A toy robot rolls on its feet. The sole closes the shoe from below and carries the drive.

- Datum: the floor, and the point under the ankle. x is across, y to the rear.
- The shoe's rim is 1.8 mm thick, its lower edge at height 2. Inside it is 76.4 mm wide and runs from y -74.2 to 54.2.
- Shoe bosses, 5.5 mm, end at height 15: x ±24, y -28 and x ±12, y 47.5. Screws 2.6 x 8 come from below.
- The gearbox sits on two points at height 12.6: (14.65, 4.4) and (-15.35, 37.9), with 2.6 mm screws from above. These points are the floors of 5.6 mm sockets; the box's underside, x ±21.95 and y -0.8 to 42.5, lies at height 3.6.
- Wheels with 28 mm tyres: x ±24.2 to ±29.8, axle at y 32.
- Toe rollers of 14 mm: x ±11 to ±17, at y -52 and height 7, on a turning 2.5 mm pin that the sole must carry from below. Ribs in the shoe, which end at height 7, are the upper half of its bearings and take the load.
- One foot may bear 14 N. If the toes lift on a ramp, the robot must not roll over backwards.
- 200,000 a year.

Everything here stands up from one plate, so the sole is a single ABS injection moulding that opens vertically. The plate is 1.6 mm thick and 2 mm off the floor, with about 0.5 mm of room to the shoe at the sides and heel.

Four tubes of 8.2 mm rise round the shoe's bosses. Each screw head lies deep in its tube, off the floor, and a lip centres the boss. Two bosses hold the gearbox at height 12.6.

The openings clear what passes through them: 7.2 x 21 mm for a tyre, whose chord at the plate's top is 18.7 mm, and 7 x 14 mm for a roller. Half-round seats carry the roller pin. Being open above, they need no side core and the pin is simply laid in.

Under the heel are two skids, 1.5 mm wide and 0.6 mm off the floor. They land after atan(0.6 / 23) = 1.5 degrees of tilt. Their ends reach under the shoe's rim, which backs them, and are chamfered to ride over edges.

CAD program (FreeCAD, mm):

```python
"""Sole."""

import math
import FreeCAD as App
import Part
from FreeCAD import Vector

WALL, RIB, DRAFT, PIN_DRAFT = 1.8, 1.5, 0.6, 1
PLAY = 0.2  # of a running fit
FOOT = ((2, 40, -76, 56, (4, 2.6)), (9, 39.5, -75.3, 55.7, (4, 2.6)), (16, 38.7, -72.5, 55.2, (4, 2.6)), (22, 37.5, -66.5, 54.6, (4, 2.6)), (28, 35.8, -56.5, 53.4, (4, 2.6)), (32, 33.8, -48, 51, (3.8, 2.6)), (41, 31, -41, 46, (3.4, 2.6)))
BOSS_D = 5.5
PILOT = 2.1
CLEAR = 2.9
TUBE_D, WELL_D, FLOOR, LIP = 8.2, 5.4, 2, 0.8  # a screw lies down a well, whose lip locates the boss of the other shell
FOOT_POSTS = [(side * x, y, 15) for side in (-1, 1) for x, y in ((24, -28), (12, 47.5))]  # (x, y, z)
MODULE = 0.5
PINION = 10
WHEEL = 32
CENTRES = MODULE * (PINION + WHEEL) / 2
RUNNING_BORE = 2.62
BOX_Z = (-26.6, 17.3)
BOX_MOUNTS = [(-6.6, 10), (26.9, -20)]
BOX_FLOOR = 1.4
TYRE_D = 28
TYRE_W = 4.4
FLANGE = 1.2
TRACK = 24.2
AXLE_Y = 32
ROLLER_D = 14
ROLLER_W = 6
ROLLER_X = 11
ROLLER_Y = -52
SOLE_Z = (2, 3.6)
SKID_X, SKID_Y, SKID_Z, SKID_LEAD_IN = 3, (46, 55.8), 0.6, 0.8  # two skids under each heel land as soon as the toes lift, and the cover's rim backs them
X, Z = Vector(1, 0, 0), Vector(0, 0, 1)
BOTH = (-1, 1)


def block(x0, x1, y0, y1, z0, z1):
    return Part.makeBox(abs(x1 - x0), abs(y1 - y0), abs(z1 - z0), Vector(min(x0, x1), min(y0, y1), min(z0, z1)))


def peg(root, tip, at, d, draft=DRAFT):
    """A pin, boss or bore along Z, d across at its root; a negative draft widens it toward its tip."""
    place, way, length = Vector(at[0], at[1], root), Z * math.copysign(1, tip - root), abs(tip - root)
    if not draft:
        return Part.makeCylinder(d / 2, length, place, way)
    return Part.makeCone(d / 2, d / 2 - length * math.tan(math.radians(draft)), length, place, way)


def rib(root, tip, u0, u1, v0, v1, draft=DRAFT):
    """A wall of four sides along Z, at size at its root, narrowing toward its tip."""
    u0, u1 = sorted((u0, u1))
    by = abs(tip - root) * math.tan(math.radians(draft))
    low, high = (0, by) if tip > root else (by, 0)
    wedge = Part.makeWedge(u0 + low, min(root, tip), -v1 + low, -v1 + high, u0 + high,
                           u1 - low, max(root, tip), -v0 - low, -v0 - high, u1 - high)
    wedge.rotate(Vector(0, 0, 0), X, 90)  # the wedge narrows along its own Y
    return wedge


def spline(points, start, end):
    """A cubic curve through evenly timed points, with its velocity given at both ends."""
    last = len(points) - 1
    ratio, known = [0], [start]
    for i in range(1, last):
        ratio.append(1 / (4 - ratio[-1]))
        known.append(((points[i + 1] - points[i - 1]) * 3 - known[-1]) * ratio[-1])
    speed = [end]
    for i in range(last - 1, -1, -1):
        speed.append(known[i] - speed[-1] * ratio[i])
    speed.reverse()
    after = [p + v * (1 / 3) for p, v in zip(points, speed)]
    before = [p - v * (1 / 3) for p, v in zip(points, speed)]
    poles = [points[0], after[0], *(after[i] * 2 - before[i + 1] for i in range(1, last)), before[last], points[last]]
    curve = Part.BSplineCurve()
    curve.buildFromPolesMultsKnots(poles, [4] + [1] * (last - 1) + [4], [float(k) for k in range(last + 1)], False, 3)
    return curve.toShape()


def section(z, half, y0, y1, n):
    """The outline across Z at z: half wide to each side, y0 to y1 long. n: 2 an ellipse, 3 full."""
    edges = []
    for high, power in zip((y1, y0), n):
        turns = [k * math.pi / 120 for k in range(121)]
        rise = [abs(math.sin(t)) ** (2 / power) if 0 < k < 120 else 0 for k, t in enumerate(turns)]
        fine = [Vector(half * math.copysign(abs(math.cos(t)) ** (2 / power), math.cos(t)), high * r, z) for t, r in zip(turns, rise)]
        run = [0]
        for a, b in zip(fine, fine[1:]):
            run.append(run[-1] + (b - a).Length)
        points = [fine[0]]
        for k in range(1, 10):
            s = run[-1] * k / 10
            i = max(j for j, r in enumerate(run) if r <= s)
            points.append(fine[i] + (fine[i + 1] - fine[i]) * ((s - run[i]) / (run[i + 1] - run[i])))
        points.append(fine[-1])
        way = Vector(0, math.copysign(run[-1] / 10, high), 0)
        edges.append(spline(points, way, way * -1))
    return Part.Wire(edges)


def boss(tip, root, at, d=BOSS_D, pilot=PILOT):
    """A boss for a tapping screw, cored down to its root."""
    return peg(tip, root, at, d, -DRAFT).cut(peg(tip, root, at, pilot + 0.05, 0.5))


def wells(posts, way, reach=65):
    return [peg(meet + way * FLOOR, meet + way * reach, at, WELL_D, -PIN_DRAFT) for *at, meet in posts]


def well_holes(posts, way):
    """Each well, its screw hole, and the seat for the boss."""
    seats = [peg(meet - way * 2 * LIP, meet, at, BOSS_D + PLAY, 0) for *at, meet in posts]
    return [*wells(posts, way), *seats, *(peg(meet - way * LIP, meet + way * 2 * FLOOR, at, CLEAR, 0) for *at, meet in posts)]


FOOT_BOX = Vector(-sum(BOX_Z) / 2, AXLE_Y - 2 * CENTRES, TYRE_D / 2)


def mounts(box):
    """The tips of the two bosses that carry a gearbox at that place."""
    return [box + Vector(z, x, -BOX_FLOOR) for x, z in BOX_MOUNTS]


def sole_outline():
    _, half, toe, heel, fullness = FOOT[0]
    room = WALL + 0.5
    return Part.Face(section(SOLE_Z[0], half - room, toe + room + 0.6, heel - room, fullness))


def skid(side):
    """A skid with a lead-in at its front and back."""
    shape = rib(SOLE_Z[0], SKID_Z, side * SKID_X, side * (SKID_X + RIB), *SKID_Y, PIN_DRAFT)
    ends = [e for e in shape.Edges
            if abs(e.CenterOfMass.z - SKID_Z) < 0.01 and abs(e.Vertexes[0].Y - e.Vertexes[-1].Y) < 0.01]
    return shape.makeChamfer(SKID_LEAD_IN, ends)


z0, z1 = SOLE_Z
sole = sole_outline().extrude(Z * (z1 - z0))
adds = [skid(side) for side in BOTH]
adds += [peg(meet + LIP, z1, at, TUBE_D, -DRAFT) for *at, meet in FOOT_POSTS]
adds += [boss(tip.z, z1, (tip.x, tip.y)) for tip in mounts(FOOT_BOX)]
cuts = []
for side in BOTH:
    adds.append(rib(z1, ROLLER_D / 2, side * (ROLLER_X - 2.2), side * (ROLLER_X - 0.2), ROLLER_Y - 4, ROLLER_Y + 4))  # lower half of the roller's bearing
    adds.append(rib(z1, z1 + 4, side * 5, side * (5 + RIB), ROLLER_Y + 8, -4))
    cuts.append(block(side * (TRACK - 0.8), side * (TRACK + FLANGE + TYRE_W + 0.8), AXLE_Y - 10.5, AXLE_Y + 10.5, 0, z1))
    cuts.append(block(side * (ROLLER_X - 0.2), side * (ROLLER_X + ROLLER_W + 0.8), ROLLER_Y - 7, ROLLER_Y + 7, 0, z1))
cuts.append(Part.makeCylinder(RUNNING_BORE / 2, 2 * ROLLER_X, Vector(-ROLLER_X, ROLLER_Y, ROLLER_D / 2), X))
cuts += well_holes(FOOT_POSTS, -1)

sole = sole.multiFuse(adds).removeSplitter()
for tool in cuts:
    sole = sole.cut(tool)

result = sole.removeSplitter()
Part.show(result)
```
